On each side of an indoor walking robot one link makes the front and rear legs swing together, so 20 are needed a year. Both legs are level 6.35 mm tubes with vertical 1.7 mm holes, 161.8 mm apart. Take the midpoint between the holes, at the tubes' axis, as datum.

A 1.6 mm drive wire lies on top of the link, parallel to the line of the holes. It sits 31 mm towards the body and 23.1 mm up, from 16 mm ahead of the datum to 29 mm behind it, and is clamped there by two collars. It pushes and pulls with about 10 N, or 24 N when a leg is blocked. Each leg swings 24 degrees each way. Above each tube the link passes through a 15 mm long spacer sleeve, and below it through a 5 mm collar. The link should yield a few millimetres sideways and in height, because the legs' holes move in level arcs while the drive's end moves in an upright one, in which it rises and falls by about 4 mm.

The link must turn in two holes and also give a little, which a single spring-steel wire does without any joints. At 1.6 mm it runs in the 1.7 mm holes and matches the drive wire in the clamps.

Four bends of 3.2 mm radius shape it: up from one leg, 31 mm in towards the body, along, out again and down. The long run lies 21.5 mm above the tubes' axis, so the drive wire rests on it at 23.1 mm. This height also leaves room for the 15 mm sleeve between the tube and the bend. The ends reach 11.5 mm below the axis, about 3 mm past the collar.

The softness costs movement. At 10 N about 5.3 mm of the drive's 9.2 mm each way goes into bending this wire and the drive wire, so the legs swing their full 24 degrees only with the feet lifted, and a blocked leg could bend it for good.

The model, in build123d:

```python
"""Coupling rod. The origin is 21.5 mm above the datum, level with the long run; x follows the line of the holes, y points towards the body and z up."""

from math import cos, radians, sin
from build123d import *

LEFT = -1
HIP_Y = 42.5
MIDDLE_X = 10
HIP_PITCH = 77
FRONT_X, REAR_X = MIDDLE_X - HIP_PITCH, MIDDLE_X + HIP_PITCH
FRONT_TOE, REAR_TOE = 22, 2  # degrees forward
CRANK = 23  # hip pin to coupling rod
WIRE_D = 1.6
WIRE_BEND_R = 3.2
ROD_Z, ROD_IN, ROD_END_Z = 85.5, 31, 52.5


def crank_pin(x, toe, side):
    return Vector(x - CRANK * sin(radians(toe)), side * (HIP_Y + CRANK * cos(radians(toe))), ROD_Z)


ROD_L = (crank_pin(FRONT_X, FRONT_TOE, LEFT) - crank_pin(REAR_X, REAR_TOE, LEFT)).length
COUPLING_LINE = [(-ROD_L / 2, 0, ROD_END_Z - ROD_Z), (-ROD_L / 2, 0, 0), (-ROD_L / 2, ROD_IN, 0), (ROD_L / 2, ROD_IN, 0), (ROD_L / 2, 0, 0), (ROD_L / 2, 0, ROD_END_Z - ROD_Z)]
line = COUPLING_LINE
d = WIRE_D
radius = WIRE_BEND_R
wall = 0

with BuildPart() as p:
    with BuildLine() as path:
        FilletPolyline(*line, radius=radius)
    with BuildSketch(Plane(line[0], z_dir=Vector(line[1]) - Vector(line[0]))):
        Circle(d / 2)
        if wall:
            Circle(d / 2 - wall, mode=Mode.SUBTRACT)
    sweep(path=path.wire())

result = p.part
```
